- Closes the ring-shaped gap at a robot joint's turning seam, ahead of a lip seal, so that grit doesn't reach the lip.
- Inside it turns an aluminium flange, Ø106, with a shoulder 0.7 mm above the housing's output end.
- Outside it stands the aluminium housing's bore, Ø111.
- The lip seal begins 6.2 mm above the same end.
- The flange turns at up to 178°/s, both ways, without grease here.
- It is fitted at 20 °C and runs between 5 and 70 °C.
- 1,500 a year.

Nothing loads this ring, but it rubs dry at up to 3.1 × 55 = 170 mm/s. PTFE stands that without lubricant and is easily turned from tube.

The ring floats, so it needs no fastening and can't force the flange off centre. It is 5 mm long in a space of 5.5. Its bore of 106.1 mm clears the flange by 0.05 mm a side, and its outside of 110.5 clears the housing by 0.25.

The larger gap is outside because PTFE grows much more than aluminium. At 70 °C it gains about 0.27 mm on the radius over the housing by steady growth, and the change in its crystals just above 19 °C adds up to 0.2. That is more than the gap of 0.25, so at the very hottest the bore squeezes the ring by about 0.2 mm, or 0.4%, and holds it still. PTFE stands that, and the flange still turns freely: the ring's wall of 2.2 mm can't fill the 2.5 mm between flange and housing. The ring must be measured at 20 °C, as it is fitted, because at 25 °C it is already up to 0.2 mm larger on the radius. Near 5 °C it closes lightly on the flange and turns with it. PTFE creeps, so after a hot spell in the bore the ring can stay up to 0.2 mm smaller on the radius. It then grips the flange at 20 °C already, by up to 0.15 mm, or 0.3%, and turns with it. That does no harm: the gap outside is then 2.5 − 2.2 = 0.3 mm. Chamfers of 0.3 mm on two edges ease fitting.

The model, in CadQuery:

```python
"""Large wear ring. z = 0 lies 0.3 mm below the housing's output end."""

import cadquery as cq

EDGE = 0.3  # edge break, and lead-in on thin walls


class LARGE:
    ring_r, ring_top = 53, 6  # wear ring
    gear_r = 55  # hat-type strain wave gear


WEAR_Z = 1
SEAL_STEP = 0.5


def output_seal_r(s):
    return s.gear_r + SEAL_STEP


def wear_ring(s):
    """It floats between the flange's shoulder and the output seal, with room to swell when warm."""
    inner, outer = s.ring_r + 0.05, output_seal_r(s) - 0.25
    return (
        cq.Workplane("XY", origin=(0, 0, WEAR_Z))
        .circle(outer)
        .circle(inner)
        .extrude(s.ring_top - WEAR_Z)
        .faces("<Z")
        .edges(cq.selectors.RadiusNthSelector(0))
        .chamfer(EDGE)
        .faces(">Z")
        .edges(cq.selectors.RadiusNthSelector(-1))
        .chamfer(EDGE)
    )


result = wear_ring(LARGE)
```
